The front bearing of a robot joint's motor shaft must not move along its seat, or the gear's wave generator moves with it. This piece holds the bearing's outer ring against a shoulder.

Datum: the ring's rear face.
- Outer ring: 27 mm outside, 24.7 mm inside, in a 27 mm bore.
- The aluminium housing's face lies 2 mm behind the datum. It is flat from 27 to 48 mm diameter and can be drilled and tapped out to 35 mm; beyond that the wall is only 2.5 mm thick, and the gear's greased room lies in front of it.
- A 24 mm neck turns inside at 4,140 rpm.
- A 35 mm collar turns 7.5 mm behind the datum; nothing fixed may touch it.
- Thrust: rearward from the gear, 35 N at its rated 30 N m and 77 N at the joint's peak of 66 N m.
- The bearing must come out again for service.

The motor's room is dry and closed. 1,500 a year.

To clamp the ring, the piece must reach it before its flange reaches the housing. The spigot is therefore 2.2 mm long where the ring lies 2 mm deep, and the flange stays 0.2 mm off the housing's face. The screws' force then goes into the bearing.

The spigot is 26.95 mm outside and enters the bore freely. Its 25 mm bore leaves 0.5 mm round the turning neck and still covers nearly the whole face of the outer ring.

Four M2 screws on a 31 mm circle hold a 36 mm flange, 2 mm thick. For 77 N that is ample. The screw heads end at 6.2 mm, which leaves 1.3 mm to the turning collar.

Turned 6061-T6 suits this load, and needs no coating in a dry room. Spigot, clamping face and bore come from one chucking, so the face presses evenly round the ring.

The model, in OpenSCAD:

```openscad
// Bearing retainer.

$fn = 96;

RING_Z = 13;
RING_W = 13;
FLEX_T = 3.5;
FLEX_Z = RING_Z + RING_W;
HOUSING_Z = FLEX_Z + FLEX_T;
EDGE = 0.3;
BREAK = 0.2;
SPIGOT_FIT = 0.05;  // the spigot's diameter is this much under the housing's bore
SEAM = 0.1;  // chamfer of the screw holes
M2_CLEAR = 2.2;
eps = 0.01;

function around(count, start = 0) = [for (k = [0 : count - 1]) start + k * 360 / count];

SHAFT_BEARING = [20, 27, 4];  // 6704-2RS
FRONT_SEAT = -6;
SHOULDER_D = 25;
FRONT_BEARING_Z = HOUSING_Z + FRONT_SEAT;
RETAINER_D = 36;
RETAINER_T = 2;
RETAINER_GAP = 0.2;
RETAINER_PCD = 31;
RETAINER_ANGLES = around(4, 45);
RETAINER_Z = FRONT_BEARING_Z + SHAFT_BEARING[2];
RETAINER_SPIGOT_L = HOUSING_Z + RETAINER_GAP - RETAINER_Z;
RETAINER_L = RETAINER_SPIGOT_L + RETAINER_T;

// Half the section of the turned piece, as (radius, z). The chamfers are
// measured along the faces.
module section() {
    spigot_r = (SHAFT_BEARING[1] - SPIGOT_FIT) / 2;
    flange_r = RETAINER_D / 2;
    bore_r = SHOULDER_D / 2;
    polygon([
        [bore_r, 0],
        [spigot_r - BREAK, 0],
        [spigot_r, BREAK],
        [spigot_r, RETAINER_SPIGOT_L],
        [flange_r - BREAK, RETAINER_SPIGOT_L],
        [flange_r, RETAINER_SPIGOT_L + BREAK],
        [flange_r, RETAINER_L - BREAK],
        [flange_r - BREAK, RETAINER_L],
        [bore_r + EDGE, RETAINER_L],
        [bore_r, RETAINER_L - EDGE]
    ]);
}

// Screw hole through the flange, down from z = 0, with its chamfer.
module screw_hole() {
    r = M2_CLEAR / 2;
    rotate_extrude()
        polygon([
            [0, -RETAINER_T - eps],
            [r, -RETAINER_T - eps],
            [r, -SEAM],
            [r + SEAM + eps, eps],
            [0, eps]
        ]);
}

module retainer() {
    difference() {
        rotate_extrude() section();
        for (a = RETAINER_ANGLES)
            rotate([0, 0, a])
                translate([RETAINER_PCD / 2, 0, RETAINER_L])
                    screw_hole();
    }
}

retainer();
```
